- Closes the back of a gear housing over the servo that twists a ring; it comes off by hand for repairs.
- Datum: the housing's rear face at x = 0, x rearward; heights measured down from the ring's axis.
- Housing: 76 wide, foot 91.5 below the axis.
- Servo: 40.4 wide and 20 high, centred 68.4 below the axis, reaching x = 35.5. It gives off up to 5 W.
- Locating lips on the housing, 3.6 long: upper faces 53.15 below the axis at 26 to each side, lower face 87.85 below.
- Two sprung arms, 9 wide, 77 below the axis, outer faces 30.5 to each side. Their barbs reach 31.7 to each side at x = 12.
- A flat cable enters the housing 31 to the right, 60 below the axis, and needs room to get there.
- A case turns in the ring: keep out of a 54 mm radius about the axis.
- 300 a year.

The servo needs a cap that follows it closely, since the turning case sits right above. The top is hollowed to a radius of 54.5 mm, with 2 mm of wall under it, and still leaves nearly 2 mm over the servo.

From the housing's 76 mm the cover tapers to 52 mm over its 41 mm depth. Inside, 3 mm stay free behind the servo, and the wide part near the rim gives the cable its way round. The first 5 mm of the inside are straight and fit the lips with 0.15 mm of play. Two shallow grooves take the barbs, so no screw is needed.

Five slots, 22 x 2 mm, open the top above the servo. The case turns there in a bore of 47.5 mm radius and leaves 7 mm free above them, but alone they would let little warmth out, since no air could enter lower down. So five more such slots go through the foot, and five upright ones, 16 x 2 mm, through the closed end, and air can pass the servo. Each side has a sunk field, 1.8 mm deep.

PETG softens near 80 °C. Without these ten slots, 5 W through the cover's 97 cm² could warm it to some 50 °C above the room (at 10 W/m²K), which is too close. With them, the first cover must still be measured after an hour at 5 W. Printed on its closed end, the sides lean out by only 17° and need no support.

The model, in CadQuery:

```python
"""Servo cover. The origin lies on the ring's axis, 1 mm ahead of the housing's rear face, which is at x = 1 here; z points up."""

from math import sqrt
import cadquery as cq

SERVO_L = 40.4
SERVO_AXIS = 10.1
SERVO_MID = SERVO_AXIS - SERVO_L / 2
WALL = 2.4
BAND_R = 54
BOX_HALF, BOX_Z, BOX_CORNER, BOX_X = 38, -91.5, 4.5, 1
HOOD_X, HOOD_HALF = 42, 26
VENT_X, VENT_L, VENT_W, VENT_PITCH, VENTS = 20, 22, 2, 6, 5  # slots in the servo cover's hollow top and in its foot
END_VENT_L = 16  # upright slots in its closed end
HOOD_ROOM = (33.2, BOX_Z + 3.5, -53)  # half width, bottom and top inside the servo cover's rim
HOOD_RIM, HOOD_END_HALF = 5, 22.8  # that room's straight part, and its half width at the closed end
CATCH_Z = -77
CATCH_W = 9
CATCH_L = 12
BARB = 0.5
CATCH_LIP = (BOX_X + CATCH_L - BARB, HOOD_ROOM[0] - (HOOD_ROOM[0] - HOOD_END_HALF) * (CATCH_L - BARB - HOOD_RIM) / (HOOD_X - WALL - BOX_X - HOOD_RIM))  # x, y on its sloping wall
RING_TEETH, WHEEL_TEETH, COARSE = 88, 28, 1.2
DRIVE_TEETH, PINION_TEETH, FINE = 44, 14, 0.8
DRIVE_Y = SERVO_MID
TRANSFER_Y = DRIVE_Y + FINE * (DRIVE_TEETH + PINION_TEETH) / 2
GEARS_Z = -sqrt((COARSE * (RING_TEETH + WHEEL_TEETH) / 2) ** 2 - TRANSFER_Y**2)


def box_outline(half, bottom, top, corner, shoulder=0):
    """The gear housing seen along the ring axis, with bevelled corners."""
    right = [(half - corner, bottom), (half, bottom + corner), *([(half, top - shoulder), (half - shoulder, top)] if shoulder else [(half, top)])]
    return right + [(-y, z) for y, z in right[::-1]]


def section(x, outline):
    """An outline's points in space, at x along the ring axis."""
    return [(x, y, z) for y, z in outline]


def ruled_loft(*sections):
    """A solid with straight walls between polygons."""
    wires = [cq.Wire.makePolygon(points, close=True) for points in sections]
    return cq.Workplane(obj=cq.Solid.makeLoft(wires, True))


half, bottom, top = HOOD_ROOM
rim, rim_x = box_outline(BOX_HALF, BOX_Z, -49.5, BOX_CORNER, 1.5), BOX_X + 1
lean = (BOX_HALF - HOOD_HALF) / (HOOD_X - rim_x)

hood = (
    ruled_loft(
        section(BOX_X, rim),
        section(rim_x, rim),
        section(HOOD_X, box_outline(HOOD_HALF, BOX_Z + 10, -52, BOX_CORNER, 2.5)),
    )
    .edges(">X")
    .chamfer(0.8)
    .cut(cq.Workplane("YZ").circle(BAND_R + 0.5).extrude(2 * HOOD_X, both=True))  # clears the sleeve case
)

for side in (-1, 1):  # sunk field on each side
    fields = [
        [(x, side * (BOX_HALF - lean * (x - rim_x) - depth), z) for x, z in field]
        for depth, field in (
            (-0.1, [(6.5, -83), (37, -76), (37, -57), (6.5, -55)]),
            (1.8, [(10, -78), (34.5, -72.5), (34.5, -59.5), (10, -58)]),
        )
    ]
    hood = hood.cut(ruled_loft(*fields))

room = ruled_loft(
    section(BOX_X, box_outline(half, bottom, top, 3)),
    section(BOX_X + HOOD_RIM, box_outline(half, bottom, top, 3)),
    section(HOOD_X - WALL, box_outline(HOOD_END_HALF, BOX_Z + 11.8, -54.7, 2)),
).cut(cq.Workplane("YZ").circle(BAND_R + 2.5).extrude(2 * HOOD_X, both=True))
hood = hood.cut(room)

# vents over and under the servo
hood = hood.cut(
    cq.Workplane("XY", origin=(VENT_X, 0, GEARS_Z))
    .rarray(VENT_PITCH, VENT_PITCH, 1, VENTS)
    .slot2D(VENT_L, VENT_W)
    .extrude(-GEARS_Z, both=True)
)

# vents behind the servo
hood = hood.cut(
    cq.Workplane("YZ", origin=(HOOD_X, 0, GEARS_Z))
    .rarray(VENT_PITCH, VENT_PITCH, VENTS, 1)
    .slot2D(END_VENT_L, VENT_W, 90)
    .extrude(-WALL - 1)
)

for side in (-1, 1):  # grooves for the barbs
    hood = hood.cut(
        cq.Workplane("XY", origin=(0, 0, CATCH_Z))
        .polyline([(CATCH_LIP[0] + x, side * (CATCH_LIP[1] + h)) for x, h in [(-2, -2), (5.5, -2), (BARB + 0.2, BARB + 0.2)]])
        .close()
        .extrude(CATCH_W / 2 + 0.5, both=True)
    )

result = hood
```
